We need the working surface of a refrigerated kitchen counter. Measure from the middle of the cabinet's rim, on the plane where the door gaskets seal.

The cabinet is 1,364 wide, and its back's outer face lies 629.1 behind that plane. The back has three 3.3 mm holes, 9 below the rim, at the middle and 465 to each side. Shut doors reach 53 in front. Neighbouring units set the surface at 38 above the rim, the front edge at 70 in front and the rear at 630 behind.

A closing sheet, 1,363.2 x 698.2 with 20 mm upturned edges, enters from below until it is level with the rim. Insulating foam then fills the space and bonds to both.

Cooks cut, spill and scrub here daily. The surface must take 1,000 N on 100 x 100 mm. We make 2,000 a year.

The surface meets food, water and cleaners, so it is stainless 304. The foam below supports it everywhere: 1,000 N on 100 x 100 mm is only 0.1 MPa. Sheet of 0.91 mm should therefore be enough, and a thick plate would only add mass.

The blank is laser cut and folded down on all four sides. The front and ends are 38 deep and finish level with the rim, which hides the closing sheet and makes a mould for the foam. The rear edge goes 18 further down, outside the cabinet's back, and has three 3.3 mm holes 9 below the rim to match those in the back.

Inside its edges the top measures 1,363.18 x 698.18, so a closing sheet of 1,363.2 x 698.2 would have no play, and a bend that is slightly out would keep it from entering. The top can't grow to make room, because its front and rear edges are set. The closing sheet's designer is therefore asked to reduce it by 1 mm each way, to 1,362.2 x 697.2. Tape closes the 0.5 mm gap all round while the foam rises. Silicone then seals it under the overhang, where spills can reach it.

At 1,365 wide, the top covers the cabinet by 0.5 mm at each side. The corners are TIG welded and ground, so that no open seam holds food, and the piece is then passivated.

CAD program (CadQuery, mm):

```python
"""Worktop."""

import cadquery as cq

SHEET = 0.91
RIVET_HOLE = 3.3
WIDTH = 1365
DEPTH = 700
TOP_H, OVERHANG = 38, 70
OPEN_W = 365
MULLION_W = 100
BAY = OPEN_W + MULLION_W
BAYS = (-BAY, 0, BAY)
TOP_RIVET_DROP = 9


def fold(workplane, start, end, t):
    """Bent sheet: a flat top with a leg down at each end. Start and end are the feet of the legs."""
    (a, foot_a), (b, foot_b) = start, end
    r = 2 * t  # outside of the bend
    return (
        workplane.moveTo(a, foot_a)
        .lineTo(a, TOP_H - r)
        .tangentArcPoint((r, r))
        .lineTo(b - r, TOP_H)
        .tangentArcPoint((r, -r))
        .lineTo(b, foot_b)
        .lineTo(b - t, foot_b)
        .lineTo(b - t, TOP_H - r)
        .tangentArcPoint((-t, t))
        .lineTo(a + r, TOP_H - t)
        .tangentArcPoint((-t, -t))
        .lineTo(a + t, foot_a)
        .close()
    )


front, rear, x = -OVERHANG, DEPTH - OVERHANG, WIDTH / 2

# the corners are drawn open by one sheet thickness; TIG weld fills them and is ground flush
top = fold(cq.Workplane("YZ"), (front, 0), (rear, -2 * TOP_RIVET_DROP), SHEET).extrude(x - 2 * SHEET, both=True)
sides = fold(cq.Workplane("XZ", origin=(0, rear - 2 * SHEET, 0)), (-x, 0), (x, 0), SHEET).extrude(DEPTH - 4 * SHEET)
top = top.union(sides)
for y in (front, rear - SHEET):
    top = top.union(
        cq.Workplane(origin=(0, y, 0)).box(WIDTH, SHEET, TOP_H - 2 * SHEET, centered=(True, False, False))
    )

rivet_holes = (
    cq.Workplane("XZ", origin=(0, rear + 4, -TOP_RIVET_DROP))
    .pushPoints([(bay, 0) for bay in BAYS])
    .circle(RIVET_HOLE / 2)
    .extrude(8)
)

result = top.cut(rivet_holes)
```
